A robot's upper arm is an aluminium tube, 101.6 mm outside and 93.6 mm inside, and it has to come off the joint housings at both ends. This part joins tube to housing.

Datum is the housing's mouth. The housing has an 88 mm bore, 14.5 mm deep, with six countersunk 5.5 mm radial holes 7 mm inside. They lie at 30, 90, 140, 220, 270 and 330°, counted from a 4 mm dowel hole in the tube, 8 mm from the tube's end. Cables run through the middle.

The joint carries 430 N m of bending at peak and must not creep round. Quantity is 120 a year.

One end must come apart and the other never does, so the part has a screwed spigot and a bonded sleeve, with a 4 mm collar between them that both neighbours butt against. It is turned from thick 6061-T6 tube.

The spigot is 87.9 mm across and 14 mm long. Its 8 mm wall gives six M5 threads ten turns each. Taken by the screws alone, 430 N m shears the worst one with 2 × 430 / (6 × 0.044) ≈ 3.3 kN.

The sleeve is 93.3 mm across, which leaves 0.15 mm all round for epoxy in a drawn tube. It laps 30 mm, and the bond sees 430,000 / (π × 46.65² × 30) ≈ 2.1 N/mm². Its wall is only 3 mm, to save weight. The dowel hole is reamed in the same jig as the screw holes, so the tube's dowels fix the angle.

The part in FreeCAD (millimetres):

```python
"""Upper arm tube end."""

import FreeCAD as App
import Part
from FreeCAD import Vector
from math import cos, radians, sin

LEAD_IN = 0.5
SLIP = 0.05


def turned(profile):
    """Revolves (radius, height) points about the Z axis."""
    points = [Vector(radius, 0, height) for radius, height in profile]
    face = Part.Face(Part.makePolygon(points + points[:1]))
    return face.revolve(Vector(0, 0, 0), Vector(0, 0, 1), 360)


def drill(radius, z, angles, d, depth):
    """Radial drills that start at this radius and go inwards."""
    drills = []
    for angle in angles:
        out = Vector(cos(radians(angle)), sin(radians(angle)), 0)
        drills.append(Part.makeCylinder(d / 2, depth, out * radius + Vector(0, 0, z), out * -1))
    return drills


def broken(profile, *corners, size=LEAD_IN):
    """The profile with a lead-in chamfer at the corners of these numbers."""
    points = []
    for k, point in enumerate(profile):
        if k in corners:
            p = Vector(*point, 0)
            for other in (profile[k - 1], profile[(k + 1) % len(profile)]):
                q = p + (Vector(*other, 0) - p).normalize() * size
                points.append((q.x, q.y))
        else:
            points.append(point)
    return points


class Plug:
    """A spigot and its socket, locked by six radial countersunk screws; their uneven spacing lets it go together one way only, and their cones clock it."""

    def __init__(self, d, depth, m, wall):
        self.d = d
        self.depth = depth
        self.m = m
        self.wall = wall


UPPER_PLUG = Plug(88, 14, 5, 8)
UPPER_TUBE = (93.6, 101.6)
COLLAR, LAP, LINK_PIN_D, LINK_PIN_Z = 4, 30, 4, 8  # the ends that are bonded into the tubes, each clocked by a dowel
LOCK_ANGLES = (30, 90, 140, 220, 270, 330)
TUBE_BOND = 0.15


def spigot_holes(plug, z):
    return drill(plug.d / 2 + 1, z - plug.depth / 2, LOCK_ANGLES, plug.m, plug.wall + 3)


def tube_end(plug, stock):
    """Its spigot lies below z = 0; the link's tube is bonded over its other end."""
    spigot, seat = plug.d / 2 - SLIP, stock[0] / 2 - TUBE_BOND
    end = turned(broken([(spigot - plug.wall, -plug.depth), (spigot, -plug.depth), (spigot, 0), (stock[1] / 2, 0), (stock[1] / 2, COLLAR), (seat, COLLAR), (seat, COLLAR + LAP),
                         (seat - 3, COLLAR + LAP), (seat - 3, COLLAR + 4), (spigot - plug.wall, COLLAR)], 0, 1, 6, 7))
    holes = spigot_holes(plug, 0)
    holes += drill(seat + 1, COLLAR + LINK_PIN_Z, [0], LINK_PIN_D, 7)
    return end.cut(holes)


result = tube_end(UPPER_PLUG, UPPER_TUBE)
Part.show(result)
```
